Four of these pins join the links of a monitor arm's lifting parallelogram to its end blocks.

- Datum: outer face of the first cheek. The second cheek's outer face is 41 mm away.
- Both cheeks have 6 mm bores and are aluminium; the thinnest is 3.5 mm.
- Link bushes with 6.04 mm bores turn on the pin between the cheeks. The pin itself must not turn in the cheeks or work its way out.
- At the worst hinge a gas spring pushes at mid-length with up to about 780 N: 680 N of gas force with the spring pushed in, and 100 N from its brake. The link's sides, 29.6 mm apart at mid-sheet, take the push.
- It is fitted by hand through four or more holes that may not quite line up.
- 80,000 a year; dry rooms.

Taking the spring's push as a point load between the link's sides gives 780 × 29.6 / 4 = 5,770 N mm. On a 5.95 mm shank that is about 279 MPa, an upper bound that cold-headed 23MnB4 carries.

At 80,000 a year the pin is headed, not turned. Its knurl and groove are rolled, and it is blackened. The 7.5 mm head is only 1.5 mm high. Under it, 3.5 mm of knurl at 6.1 mm diameter grips the first cheek, a length that suits even the thinnest. The rest slides through the bushes and the second cheek.

A 5 mm groove begins 41.5 mm under the head, so a bought clip sits 0.5 mm beyond the second cheek. The shank ends 45 mm under the head in a taper down to about 4.4 mm, which finds its way through holes slightly out of line.

CAD program (OpenSCAD, mm):

```openscad
// Hinge pin. Knurled under its head, grooved for a clip beyond the far cheek, and pointed to find its way.

$fn = 96;

HINGE_D = 6;
CHEEK_HALF = 20.5;
HINGE_HEAD = [7.5, 1.5];
HINGE_GRIP = 2 * CHEEK_HALF + 0.5;
HINGE_KNURL = 3.5;
HINGE_L = 45;
// DIN 6799
CLIP_GROOVE = 5;
CLIP_D = 11;
CLIP_T = 0.7;

module hinge_pin_outline() {
    head_d = HINGE_HEAD[0];
    head_t = HINGE_HEAD[1];
    knurl = HINGE_D / 2 + 0.05;
    shank = HINGE_D / 2 - 0.025;
    polygon([
        [0, head_t],
        [head_d / 2 - 1.5, head_t],
        [head_d / 2 - 0.4, head_t - 0.4],
        [head_d / 2, head_t - 1],
        [head_d / 2, 0],
        [knurl, 0],
        [knurl, -HINGE_KNURL],
        [shank, -HINGE_KNURL - 0.2],
        [shank, 1.8 - HINGE_L],
        [shank - 0.8, -HINGE_L],
        [0, -HINGE_L]
    ]);
}

// For a clip whose upper face lies at z.
module clip_groove(z) {
    translate([0, 0, z - CLIP_T - 0.05])
        linear_extrude(CLIP_T + 0.05)
            difference() {
                circle(d = CLIP_D);
                circle(d = CLIP_GROOVE);
            }
}

module pin() {
    difference() {
        rotate_extrude() hinge_pin_outline();
        clip_groove(-HINGE_GRIP);
    }
}

pin();
```
